This length of cooling tube winds round the middle of a diffusion pump's shell, where the heat to be removed falls off with height. Heights are from the pump's foot; angles run anticlockwise from above.

- The shell is 549.8 mm outside, and the tube is brazed to it.
- Couplings for 12.7 mm tube join it to the lengths below and above. They are 15 mm outside, with sockets 10 deep either side of a 2 mm stop. Their middles are 287.8 from the pump's axis, at 93° and 541.9 high, and at 89° and 687.6 high. The coil climbs clockwise.
- Up to 590 high, no wall may be over 20 mm from the tube's line; above that, 33 mm.
- Keep clear of two things on the shell at 30°: a switch pad 36 wide and 20 high, centred at 567, and a bracket 170 wide, from 660 to 665. The bracket's flange hangs from its outer edge down to 632, with its inner face 295 from the pump's axis.
- Water: 5.7 l/min at 4 bar, bore 8 mm or more.
- Tube length: 6 m at most.
- Make 150 a year.

The wall needs closer cooling at the bottom of this stretch than at the top, so the coil has two pitches. One even pitch over the same climb would be 50 mm, which leaves the lower wall 25 mm from the tube's line instead of 20.

It winds 614° at 39.4 mm, then 430° at 65.7. At 30° the first two turns leave 26.7 mm between them, and the 20 mm switch pad fits there. The third passes about 14 mm below the bracket's plate and 7 mm behind its flange.

The tube is copper, for its conduction and because it brazes well, 12.7 mm outside with a 1.5 mm wall. The bore is 9.7 mm, and 4 bar stresses the wall by only 0.4 × 9.7 / 3 = 1.3 MPa. The piece takes 5.3 m, so it is bent from one length.

Both ends leave the shell on a 63 mm straight, bend back 20° at 32 mm radius and end in 25 mm of straight tube. That carries the couplings 5.4 mm off the shell, which they would otherwise foul.

CAD program (CadQuery, mm):

```python
"""Middle coil. The origin is the centre of the tube's lower end: Z runs along the tube there, X points in toward the pump's axis, and up the pump is -Y."""

from math import cos, hypot, pi, radians, sin
import cadquery as cq

BORE = 539.8
WALL = 5
R_OUT = BORE / 2 + WALL
SOLDER_GAP = 0.05
TUBE_D = 12.7
TUBE_WALL = 1.5
TUBE_BEND = 32
COIL_R = R_OUT + TUBE_D / 2 + SOLDER_GAP
CLOSE_PITCH, OPEN_PITCH = 39.4, 65.7
COIL_LENGTH = [(614, CLOSE_PITCH), (430, OPEN_PITCH)]
BRIDGE_ANGLE, BRIDGE_END = 20, 25  # the tube's ends are bent to hold each coupling clear of the shell
SLEEVE_STOP = 2


def stations(plane, moves):
    """The section's plane before each move and after the last."""
    places = [plane.location]
    for word, size, *bend in moves:
        if word == "BEND":
            radius, pitch = bend
            a = radians(size)
            end = (radius * (1 - cos(a)), pitch * size / 360, radius * sin(a))
            step = cq.Location(end, (0, 1, 0), size)
        else:
            step = cq.Location((0, 0, size))
        places.append(places[-1] * step)
    return [cq.Plane(place) for place in places]


def bend_arcs(plane, angle, radius, pitch):
    # A bend, or a helix whose pitch eases in and out over 4 degrees, as a chain of tangent arcs
    count = angle // 60 + 1
    marks = [0, *[4 + (angle - 8) * k / count for k in range(count + 1)], angle] if pitch else [0, angle]
    places = [stations(plane, [("BEND", mark, radius, pitch)])[1] for mark in marks]
    if not pitch:
        return [cq.Edge.makeTangentArc(plane.origin, plane.zDir, places[1].origin)]
    ways = [
        (at.zDir + at.yDir * (pitch / (2 * pi * radius) * (0 < mark < angle))).normalized()
        for at, mark in zip(places, marks)
    ]
    arcs = []
    for a, b, s, t in zip(places, places[1:], ways, ways[1:]):
        chord = b.origin - a.origin
        along = chord.dot(s + t)
        leg = chord.Length**2 / (along + hypot(along, (s - t).Length * chord.Length))
        arcs.append(cq.Edge.makeTangentArc(a.origin, s, a.origin + (chord + (s - t) * leg) * 0.5))
        arcs.append(cq.Edge.makeTangentArc(arcs[-1].endPoint(), arcs[-1].tangentAt(1), b.origin))
    return arcs


def centre_line(plane, moves):
    places, path = stations(plane, moves), []
    for here, there, (word, *sizes) in zip(places, places[1:], moves):
        path += bend_arcs(here, *sizes) if word == "BEND" else [cq.Edge.makeLine(here.origin, there.origin)]
    return cq.Wire.assembleEdges(path)


half = radians(BRIDGE_ANGLE)
ramp = ((COIL_R - TUBE_BEND) * sin(half) - BRIDGE_END - SLEEVE_STOP / 2) / cos(half)
bridge = [("FEED", ramp), ("BEND", BRIDGE_ANGLE, TUBE_BEND, 0), ("FEED", BRIDGE_END)]
turns = [("BEND", angle, COIL_R, -pitch) for angle, pitch in COIL_LENGTH]
route = bridge[::-1] + turns + bridge

result = (
    cq.Workplane("XY")
    .circle(TUBE_D / 2)
    .circle(TUBE_D / 2 - TUBE_WALL)
    .sweep(centre_line(cq.Plane.XY(), route), transition="transformed")
)
```
